- The rotor shaft of a small linear stepper motor; a 5 mm screw slides through it.
- Datum: front end of the drive nut, z = 0, rearward along the axis.
- Drive nut: its flange bears on the shaft's front end at z = 8. Behind it, a spigot 7.525 mm across and 8 mm long is pressed into the shaft. In front of it, the nut carries the front bearing.
- Rotor pack: toothed steel cups, bore 9.5 mm, and ring magnets magnetised along the axis, bore 9.6 mm; 32.4 mm long together, bonded on from the front. Its rear face must lie at z = 41.2.
- Rear bearing: 8 mm bore, 4 mm wide, front face at z = 43.1; its turning inner ring is 9.4 mm across.
- The motor's rear face is at z = 49.5; nothing may pass it.
- Torque 0.13 N m, thrust 165 N rearward from nut to bearing.
- Rotor teeth run 0.04 mm from the stator. They are ground true to both bearing journals once the pack is bonded and the nut pressed in.
- 20,000 a year.

Magnetic steel is ruled out: it would carry the magnets' flux along the axis instead of through the teeth. Brass C360 is non-magnetic and turns well from bar.

The seat is 9.45 mm, leaving 0.05 mm in the cups' bore for the bond. A 10.6 mm collar stops the pack at z = 41.2. Behind it, the shoulder at z = 43.1 passes thrust to the bearing's inner ring, on a journal of 8.005 mm for a light press.

The front socket is 7.5 mm, so the nut is 0.025 mm tight. It is 8.5 mm deep, so the nut stops on its flange and not on the socket's floor. The wall there is just under 1 mm. Its chamfered end face keeps about 12.5 mm², so 165 N presses on it with 13 MPa.

A 5.6 mm bore clears the screw. Rotor seat, collar, journal and nut socket are finished in one chucking, because the 0.04 mm gap leaves little room for run-out and the socket sets the front bearing's axis. That alone does not centre the teeth: the bond's play lets the cups sit up to 0.025 mm off, so the teeth are ground true to both journals afterwards.

The part in OpenSCAD (millimetres):

```openscad
// Hollow shaft.

$fn = 96;

REAR_L = 6.5;
STACK_L = 36.75;
FRONT_L = 6.75;
PILOT_H = 2;
EDGE_BREAK = 0.2;
CHAMFER = 0.3;
CAVITY_DEEP = 5.4;
LIP_H = 1.4;
REAR_GAP = 0.4;  // from the rotor pack to the lip of the motor's rear cap
BEARING_ID = 8;
BEARING_W = 4;
SHAFT_D = 9.5;
SHAFT_BORE = 5.6;
SHAFT_SET_IN = 1;
SHAFT_L = 48.5;
COLLAR_D = 10.6;
COLLAR_L = 1.2;
SHOULDER_BREAK = 0.1;
NUT_D = 7.5;
NUT_L = 16;
NUT_FLANGE = 1.25;
BOND = 0.05;  // play for retaining compound under the cups
JOURNAL_D = BEARING_ID + 0.005;  // k5
WASHER_H = 0.8;
SHIM_T = 0.5;
RING_ROOM = 5.25;  // from the pilot's end to the bearing
STATOR_FRONT = -REAR_L - STACK_L;
REAR_FLOOR = -REAR_L + CAVITY_DEEP;
REAR_BEARING = REAR_FLOOR - SHIM_T - WASHER_H - BEARING_W;
PILOT_END = STATOR_FRONT - FRONT_L - PILOT_H;
FRONT_BEARING = PILOT_END + RING_ROOM;
SHAFT_FRONT = -SHAFT_SET_IN - SHAFT_L;
COLLAR = -REAR_L - LIP_H - REAR_GAP;
SHOULDERS = [FRONT_BEARING + BEARING_W - SHAFT_FRONT, REAR_BEARING - SHAFT_FRONT];
NUT_SEAT = SHOULDERS[0] + NUT_FLANGE;  // where the shaft's end meets the nut's flange
SOCKET_DEEP = NUT_L - NUT_SEAT + 0.5;

module shaft() {
    body_r = (SHAFT_D - BOND) / 2;
    collar_z = COLLAR - SHAFT_FRONT;

    rotate_extrude()
        polygon([
            // outside, from the nut's end to the rear
            [NUT_D / 2 + EDGE_BREAK, NUT_SEAT],
            [body_r - CHAMFER, NUT_SEAT],
            [body_r, NUT_SEAT + CHAMFER],
            [body_r, collar_z],
            [COLLAR_D / 2, collar_z],
            [COLLAR_D / 2, collar_z + COLLAR_L],
            [body_r, collar_z + COLLAR_L],
            [body_r, SHOULDERS[1] - SHOULDER_BREAK],
            [body_r - SHOULDER_BREAK, SHOULDERS[1]],
            [JOURNAL_D / 2, SHOULDERS[1]],
            [JOURNAL_D / 2, SHAFT_L - EDGE_BREAK],
            [JOURNAL_D / 2 - EDGE_BREAK, SHAFT_L],
            // bore and nut socket, back to the front
            [SHAFT_BORE / 2 + EDGE_BREAK, SHAFT_L],
            [SHAFT_BORE / 2, SHAFT_L - EDGE_BREAK],
            [SHAFT_BORE / 2, NUT_SEAT + SOCKET_DEEP],
            [NUT_D / 2, NUT_SEAT + SOCKET_DEEP],
            [NUT_D / 2, NUT_SEAT + EDGE_BREAK]
        ]);
}

shaft();
```
